Each tier of a robot's battery lies in a closed tub, so that gas from a failing cell can't reach the electronics. This piece closes the front and the left side. A partner of the same thickness closes the rear and the right.

x is from the centre line, y to the rear, z from the tier's steel floor.
- The wall's middle line must follow the lid's foam: x = ±241, y = −339.5 and 394.5.
- The lid's underside is at z = 123. Its foam is 8 mm wide and 7 thick, and must be squeezed by 2.5.
- The modules reach x = ±236, and their covers reach x = ±237.5 and y = −329.5.
- A 10 mm cable leaves through the front at x = −160, z = 99.5, in a sealed entry that needs a 20 mm hole.
- Pressure: 4 kPa from inside, when the vents burst.
- 400 a year, two in each robot.

The foam fixes the height: 123 − 7 + 2.5 = 118.5 mm. What is left to choose is the sheet and how to join it.

One L with a single bend covers the front and the long left side, and leaves only two upright seams for the whole tub. Its front leg runs to x = 241.6, over the end of the partner's side, and its long leg stops against the inside of the partner's rear leg. Both corners are then plain butt joints that can be welded and caulked.

The sheet is 1.2 mm DC01, which welds to the steel floor. Taken as a strip held only at its foot, 4 kPa gives 28 N·m per metre and about 120 MPa; the corners help. At the side the wall's inner face stands 4.4 mm from the modules and 2.9 mm from their covers, and in front 9.4 mm from the covers. The 20 mm cable hole is cut with the blank.

The part in CadQuery (millimetres):

```python
"""Pack front wall."""

import cadquery as cq

TIER_H = 123
CELL = (148, 39.5, 95)
POLE = (16, 3)
MODULE_PITCH = 160
LINER_T = 1
LINK_T = 2
BAR_T = 3
LUG_D = 9
PACK_X, PACK_Y, PACK_T, PACK_SEAL = 241, (-339.5, 394.5), 1.2, (8, 7, 2.5)  # the middle of the wall round each tier; the foam over it: width, thickness, how far the wall squeezes it
PACK_ENTRY = (20, 10, 24)

PACK_H = TIER_H - PACK_SEAL[1] + PACK_SEAL[2]
POLE_Z = CELL[2] + POLE[1]
ENTRY_Z = LINER_T + POLE_Z + LINK_T + BAR_T - LUG_D / 2  # the pack lugs lie with their barrels down


def make_pack_front_wall():
    """The front end of a tier's wall with one side; it stands on z = 0. Tray and deck are the lids, so that no cooling air reaches the cells."""
    t = PACK_T
    near, far = PACK_Y
    outer = (-PACK_X - t / 2, near - t / 2)
    inner = (-PACK_X + t / 2, near + t / 2)
    right, back = PACK_X + t / 2, far - t / 2

    wall = (
        cq.Workplane("XY")
        .polyline([(right, outer[1]), outer, (outer[0], back), (inner[0], back), inner, (right, inner[1])])
        .close()
        .extrude(PACK_H)
        .edges("|Z")
        .edges(cq.selectors.NearestToPointSelector((*inner, PACK_H / 2)))
        .fillet(2 * t)
        .edges("|Z")
        .edges(cq.selectors.NearestToPointSelector((*outer, PACK_H / 2)))
        .fillet(3 * t)
    )
    entry = (
        cq.Workplane("XZ", origin=(-MODULE_PITCH, outer[1], ENTRY_Z))
        .circle(PACK_ENTRY[0] / 2)
        .extrude(-2 * t)
    )
    return wall.cut(entry)


result = make_pack_front_wall()
```
